- Job: the pin on which a wheel arm of a transport vehicle swings. It turns with the arm and clamps the bearings' inner rings.
- Datum: the face under the head. From there, at the two side pivots: arm 20 mm, ring 8, bearing 15, sleeve 32, bearing 15, ring 8; in all 98 mm, with 25 mm bores.
- Then come a 6 mm washer with a 17 mm bore and an M16 lock nut 19.2 mm high.
- The front pivot has the same 98 mm in another order. There the head bears on a bearing and sits inside a circlip whose lugs leave 41 mm.
- Load: 4.2 kN across the pin at the middle of the side arm, outside both bearings.
- Room: 130 mm beyond the datum. The pin must be held from its head while the nut is tightened.
- 600 a year, for dry indoor use.

The overhung arm sets the strength. The near bearing's centre is 35.5 mm from the head and the load is at 10 mm, so the pin bends with 4.2 × 25.5 = 107 N m. On a 25 mm section that is 70 MPa, which tempered 42CrMo4 carries easily.

The shank is 24.99 mm, a close fit in the 25 mm bores, and 96 mm long. It ends 2 mm inside the stack, so the nut squeezes the rings and not the pin's own shoulder. The M16 end runs to 127 mm, through washer and nut with 3.8 mm over. A 13 mm neck at its root lets the thread run out.

The head is 36 mm across, which passes the circlip's lugs, and 6 mm thick. A 12 mm hexagon socket, 10 mm deep, holds the pin without needing room around the head. Everything is round but the socket, so it is turned from bar.

The part in CadQuery (millimetres):

```python
"""Pivot pin."""

import math

import cadquery as cq

ARM_T = 20
PIN_D, PIN_HEAD, PIN_HEAD_H, PIN_THREAD, PIN_THREAD_L, PIN_RELIEF = 25, 36, 6, 16, 31, (13, 4)
PIN_KEY, PIN_SOCKET, PIN_DRILLED = 12, 10, 15  # hexagon socket in the head: across flats, deep, drilled
BEARING_W = 15
RING_L = 8
SLEEVE_L = 32
PIVOT_STACK = ARM_T + 2 * RING_L + 2 * BEARING_W + SLEEVE_L
PIN_L = PIVOT_STACK - 2


d, end, neck, start = PIN_D - 0.01, PIN_L + PIN_THREAD_L, PIN_RELIEF[0], PIN_L + PIN_RELIEF[1]
pin = (
    cq.Workplane("XZ")
    .polyline([
        (0, -PIN_HEAD_H),
        (PIN_HEAD / 2 - 1, -PIN_HEAD_H),
        (PIN_HEAD / 2, -PIN_HEAD_H + 1),
        (PIN_HEAD / 2, 0),
        (d / 2, 0),
        (d / 2, PIN_L - 1),
        (d / 2 - 1, PIN_L),
        (neck / 2, PIN_L),
        (neck / 2, start),
        (PIN_THREAD / 2, start),
        (PIN_THREAD / 2, end - 1.5),
        (PIN_THREAD / 2 - 1.5, end),
        (0, end),
    ])
    .close()
    .revolve(360, (0, 0), (0, 1))
)

head = cq.Workplane("XY", origin=(0, 0, -PIN_HEAD_H))
pin = pin.cut(head.circle(PIN_KEY / 2).extrude(PIN_DRILLED))
pin = pin.cut(head.polygon(6, PIN_KEY / math.cos(math.pi / 6)).extrude(PIN_SOCKET))

result = pin
```
